A trailer's hollow end beam has three hand holes through which hose fittings are tightened. One part must close all three and carry an emergency stop button that people can reach from the loading bay.

Datum: the middle hole line, x = 0 at the beam's middle.
- Hand holes: 92 mm diameter at x = -285 and 285, and at -90 on one beam, 90 on the other.
- Tapped M6 holes in the 8 mm beam wall: x = ±180 and ±340, each 64 mm above and below the line.
- The flat of the wall reaches at least 86 mm above and below. Other fittings start at x = -455 and x = 425.
- Button: 22 mm neck, 45 mm deep behind the panel, with a 32 mm nut. It must sit near the end at x = -285.
- Load: a hard slap on the button.
- Indoors, dust and splashes. 80 a year.

The button needs 45 mm of depth behind the panel, and only a hand hole gives it. I put its 22.4 mm hole at x = -312, over the end hand hole, so that neck and contacts reach into the beam. The 32 mm nut then has 3 mm of room to the edge of the hand hole. The cover can slip 0.3 mm on its screws and the button 0.2 mm in its hole, which still leaves 2.5 mm. Only 3 mm further out, at x = -315, the nut would come right to the edge, and the same slip would let it foul the beam by 0.5 mm and hold the cover off the wall.

The rest is a flat plate, 710 x 156 mm with 10 mm corners. It overlaps the holes by 32 mm above and below and stays on the flat of the wall. Eight 6.6 mm holes match the tapped pattern.

Mild steel S235, 3 mm thick, is stiff enough for a slap over a 92 mm opening. It is laser-cut, its edges are broken by hand because people reach past it, and it is powder-coated. No bends are needed.

The model, in CadQuery:

```python
"""Beam cover."""

import cadquery as cq

CLEAR = {3: 3.4, 4: 4.5, 5: 5.5, 6: 6.6, 8: 9, 10: 11, 12: 13.5, 16: 17.5}
EDGE_BREAK = 0.3  # smaller holes lie under screws and fittings
COVER_T = 3
BUTTON_X = -312  # the button's nut keeps 3 clear of the hand hole's edge
COVER_SCREWS = [(x, z) for x in (-340, -180, 180, 340) for z in (-64, 64)]

broken = True

cover = cq.Workplane("XZ").rect(710, 156).extrude(-COVER_T).edges("|Y").fillet(10)
if broken:
    cover = cover.faces("|Y").edges().chamfer(EDGE_BREAK)

cover = (
    cover.faces("<Y").workplane(origin=(0, 0, 0))
    .pushPoints(COVER_SCREWS).hole(CLEAR[6])
    .faces("<Y").workplane(origin=(0, 0, 0))
    .pushPoints([(BUTTON_X, 0)]).hole(22.4)
)

result = cover
```
